The exciter of a plate compactor has to turn at 5,400 rpm, driven by an A-section V-belt from a 120 mm pitch diameter at 3,600 rpm, and this is the driven pulley, carrying 7 N m. It sits on a split taper bushing with a taper of 1 in 16 on diameter, 41.5 mm at the large outer end and 25.4 mm long under its flange, drawn in by two M6 screws on a 50.8 mm circle. From the belt's middle plane, a bearing cap stands 18 mm inboard and its screw heads, outside a 105 mm circle, reach to 11 mm; grit and water get at it, and 400 a year are wanted.

The speeds fix the pitch diameter: 120 × 3,600 / 5,400 = 80 mm. On so small a pulley the belt's flanks close up as it bends, so the groove has 34°.

It is turned from C45 bar and zinc plated. Groove and taper are cut in one chucking so that the belt runs true. The rim is 85.5 mm across and 20 wide, 10 mm to each side of the belt's plane, which keeps 8 mm from the cap. A 66 mm hub stands 2 mm further out.

The taper bore is 22 mm long and 41.3 mm at its outer end, 0.2 less than the bushing's, so about 3 mm remain under the flange and the screws can always draw it tight. Their M6 holes are drilled 17 mm deep and pass below the groove. Its floor is at 31 mm radius and the holes reach 28.4, which leaves 2.6 mm of metal.

The part in FreeCAD (millimetres):

```python
"""Pulley. z = 0 is the rim's inboard face and +z points outward; the belt's middle plane is at z = 10."""

from math import radians, tan

import FreeCAD as App
import Part
from FreeCAD import Vector

BELT_W = 11
BELT_H = 8
BELT_ABOVE = 2.75
GROOVE_BELOW = 9
PULLEY_PD = 80
PULLEY_ANGLE = 34
PULLEY_D, PULLEY_RIM, PULLEY_W, PULLEY_HUB_D = PULLEY_PD + 2 * BELT_ABOVE, 20, 22, 66
TAPER_D = 41.3
TAPER = 1 / 16
BUSHING_PCD = 50.8
PULLEY_TAP, PULLEY_DRILL = 13, 17


def vee(below, above, angle):
    """The groove's flanks, from below the pitch line to above it, as (radius from the pitch line, height from the belt's middle plane)."""
    half = lambda r: BELT_W / 2 + r * tan(radians(angle / 2))
    return [(above, -half(above)), (-below, -half(-below)), (-below, half(-below)), (above, half(above))]


rim = Part.makeCylinder(PULLEY_D / 2, PULLEY_RIM)
hub = Part.makeCylinder(PULLEY_HUB_D / 2, PULLEY_W)

points = [Vector(PULLEY_PD / 2 + r, 0, PULLEY_RIM / 2 + h) for r, h in vee(GROOVE_BELOW, BELT_H, PULLEY_ANGLE)]
profile = Part.Face(Part.makePolygon(points + points[:1]))
groove = profile.revolve(Vector(0, 0, 0), Vector(0, 0, 1), 360)

bore = Part.makeCone((TAPER_D - TAPER * PULLEY_W) / 2, TAPER_D / 2, PULLEY_W)

pulley = rim.fuse(hub).removeSplitter().cut(groove).cut(bore)
for x in (BUSHING_PCD / 2, -BUSHING_PCD / 2):
    top = Vector(x, 0, PULLEY_W)
    pulley = pulley.cut(Part.makeCylinder(5 / 2, PULLEY_DRILL, top, Vector(0, 0, -1)))
    pulley = pulley.cut(Part.makeCylinder(6 / 2, PULLEY_TAP, top, Vector(0, 0, -1)))

result = pulley.removeSplitter()
Part.show(result)
```
